Close the top of an outdoor gearbox around a turning hub. Datum: the cover's joint face and the hub's axis; y runs to the rear.

- Housing: joint outline 86 mm wide, y -79 to 82, bulging to 95 mm diameter round the hub. Its land is 6 mm wide or more. The openings inside are 41 wide to y -69, 83 in diameter round the hub, 74 wide to y 66 and 28 wide to y 73. A 1 mm rubber gasket lies between.
- M5 × 20 countersunk screws at (±34.5, -66), (±34.5, 73.5) and (±36.5, 22), with 12 mm bosses at the last two.
- Hub: 36 mm spigot passing through, turning 90°, sealed by a 35.5 × 2.5 O-ring. Its 42 mm shoulder lies 0.6 mm below the joint face and must not lift further.
- A rain skirt 49 mm across turns above, its edge at height 11.5.

Build rate: 4,000 a year.

The cover has to press a gasket evenly, so it is a stiff sand casting in ductile iron, 10 mm thick. That leaves 1.5 mm under the turning skirt. A 4 mm recess over the housing's openings saves iron and leaves 6 mm of plate.

A 52 mm boss stays at full depth round the hub. Its face limits the hub's lift to 0.6 mm, and its thickness holds the seal groove. The bore is 36.3 mm, and the groove 40 mm across and 3.2 wide. This gives the 2.5 mm cord 2 mm of radial room, a squeeze of 20%. A 1 mm chamfer underneath leads the spigot in.

The six screw holes are 5.5 mm and countersunk, so the heads lie flush. The parting is 8 mm above the joint, with draft both ways. Joint and bore are milled, and epoxy covers the rest.

The model, in FreeCAD:

```python
"""Cover."""

import math

import FreeCAD as App
import Part
from FreeCAD import Vector

STOCK = 2  # on the machined faces of sand castings
DRAFT, LEAD_IN = 1.5, 1  # LEAD_IN: the chamfer of a bore that takes a seal or a shoulder
BOX_W = 86
BOX_FRONT = -79
BOX_REAR = 82
BOX_CORNER = 3
BULGE_D = 95
WALL = 6
BAY_END = 66
NICHE_W = 28
POCKET_W, POCKET_FRONT = 41, -69  # the worm's pocket is packed with EP grease
CORNER_SCREWS = [(x, y) for x in (-34.5, 34.5) for y in (-66, 73.5)]
SIDE_SCREWS, SIDE_BOSS_D = [(-36.5, 22), (36.5, 22)], 12
COVER_SCREWS = CORNER_SCREWS + SIDE_SCREWS
COVER_T = 10
COVER_HOLE = 5.5
SUNK_D = 11.2
COVER_PARTING, COVER_RECESS, COVER_BOSS_D, COVER_BORE, GROOVE_D, GROOVE_W = 8, 4, 52, 36.3, 40, 3.2


def outline_wire(right, inset, z):
    """Closed wire of arcs and the tangents between them, symmetric about x = 0.

    right lists the arcs of the right half from front to rear as (x, y, radius),
    with a negative radius for hollow ones.
    """
    rounds = right + [(-x, y, r) for x, y, r in reversed(right)]

    # outward normals where each arc passes into the next
    normals = []
    for (x1, y1, r1), (x2, y2, r2) in zip(rounds, rounds[1:] + rounds[:1]):
        run = Vector(x2 - x1, y2 - y1, 0)
        along = (r1 - r2) / run.Length
        if abs(along) > 1 - 1e-9:  # the arcs touch, with no line between
            along = math.copysign(1, along)
        run.normalize()
        normals.append(run * along + Vector(run.y, -run.x, 0) * math.sqrt(1 - along**2))

    arcs = []
    for i, (x, y, r) in enumerate(rounds):
        centre = Vector(x, y, z)
        start, end = normals[i - 1], normals[i]
        middle = start + end
        middle.normalize()
        arcs.append(Part.Arc(*[centre + n * (r - inset) for n in (start, middle, end)]))

    edges = []
    for arc, following in zip(arcs, arcs[1:] + arcs[:1]):
        edges.append(arc.toShape())
        if arc.EndPoint.distanceToPoint(following.StartPoint) > 1e-6:
            edges.append(Part.LineSegment(arc.EndPoint, following.StartPoint).toShape())
    return Part.Wire(edges)


def box_outline(inset, z):
    corner_x = BOX_W / 2 - BOX_CORNER
    hollow = 8
    hollow_x = BOX_W / 2 + hollow
    hollow_y = math.sqrt((BULGE_D / 2 + hollow) ** 2 - hollow_x**2)
    right = [
        (corner_x, BOX_FRONT + BOX_CORNER, BOX_CORNER),
        (hollow_x, -hollow_y, -hollow),
        (0, 0, BULGE_D / 2),
        (hollow_x, hollow_y, -hollow),
        (corner_x, BOX_REAR - BOX_CORNER, BOX_CORNER),
    ]
    return outline_wire(right, inset, z)


def room_outline(inset, z):
    """Worm pocket, gear room, switch bay and the niche for the gland."""
    niche_end = BOX_REAR - WALL - 3
    room_r = BULGE_D / 2 - WALL
    bay_x = BOX_W / 2 - WALL
    corner, niche_corner, boss_corner = 7, 3.4, 4

    # between the worm pocket and the gear room
    hollow_x = POCKET_W / 2 + corner
    hollow_y = -math.sqrt((room_r + corner) ** 2 - hollow_x**2)

    # on both sides of the screw boss
    boss_x, boss_y = SIDE_SCREWS[1]
    boss_r = SIDE_BOSS_D / 2
    reach = boss_r + boss_corner
    distance = math.hypot(boss_x, boss_y)
    along = (distance**2 + (room_r - boss_corner) ** 2 - reach**2) / (2 * distance)
    across = math.sqrt((room_r - boss_corner) ** 2 - along**2)
    front_x = (along * boss_x + across * boss_y) / distance
    front_y = (along * boss_y - across * boss_x) / distance
    rear_x = bay_x - boss_corner
    rear_y = boss_y + math.sqrt(reach**2 - (boss_x - rear_x) ** 2)

    right = [
        (POCKET_W / 2 - corner, POCKET_FRONT + corner, corner),
        (hollow_x, hollow_y, -corner),
        (0, 0, room_r),
        (front_x, front_y, boss_corner),
        (boss_x, boss_y, -boss_r),
        (rear_x, rear_y, boss_corner),
        (bay_x - corner, BAY_END - corner, corner),
        (NICHE_W / 2 + niche_corner, BAY_END + niche_corner, -niche_corner),
        (NICHE_W / 2 - niche_corner, niche_end - niche_corner, niche_corner),
    ]
    return outline_wire(right, inset, z)


def round_top(shape, radius):
    top = max(shape.Faces, key=lambda f: f.CenterOfMass.z)
    return shape.makeFillet(radius, top.Edges)


def cover_recess():
    depth = COVER_RECESS + STOCK
    inset = depth * math.tan(math.radians(3))
    mouth = room_outline(0, -STOCK)
    floor = room_outline(inset, COVER_RECESS)
    boss = Part.makeCone(COVER_BOSS_D / 2, COVER_BOSS_D / 2 + inset, depth, Vector(0, 0, -STOCK))
    return round_top(Part.makeLoft([mouth, floor], True, True).cut(boss), 2.5)


def cover_casting():
    lower, upper = [
        Part.makeLoft(
            [
                box_outline(0, COVER_PARTING),
                box_outline(abs(end - COVER_PARTING) * math.tan(math.radians(DRAFT)), end),
            ],
            True,
            True,
        )
        for end in (-STOCK, COVER_T)
    ]
    return lower.fuse(round_top(upper, 1.5)).cut(cover_recess())


# the joint face is machined at z = 0
cover = cover_casting().cut(
    Part.makeBox(2 * BULGE_D, 2 * BULGE_D, 2 * STOCK, Vector(-BULGE_D, -BULGE_D, -2 * STOCK))
)

# bore with its lead-in from below, and the groove
cover = cover.cut(Part.makeCylinder(COVER_BORE / 2, COVER_T))
cover = cover.cut(Part.makeCone(COVER_BORE / 2 + LEAD_IN, COVER_BORE / 2, LEAD_IN))
cover = cover.cut(Part.makeCylinder(GROOVE_D / 2, GROOVE_W, Vector(0, 0, (COVER_T - GROOVE_W) / 2)))

# sunk screws
for x, y in COVER_SCREWS:
    hole = Part.makeCylinder(COVER_HOLE / 2, COVER_T, Vector(x, y, 0))
    sink = Part.makeCone(0, SUNK_D, SUNK_D, Vector(x, y, COVER_T - SUNK_D / 2))
    cover = cover.cut(hole).cut(sink)

result = cover
Part.show(result)
```
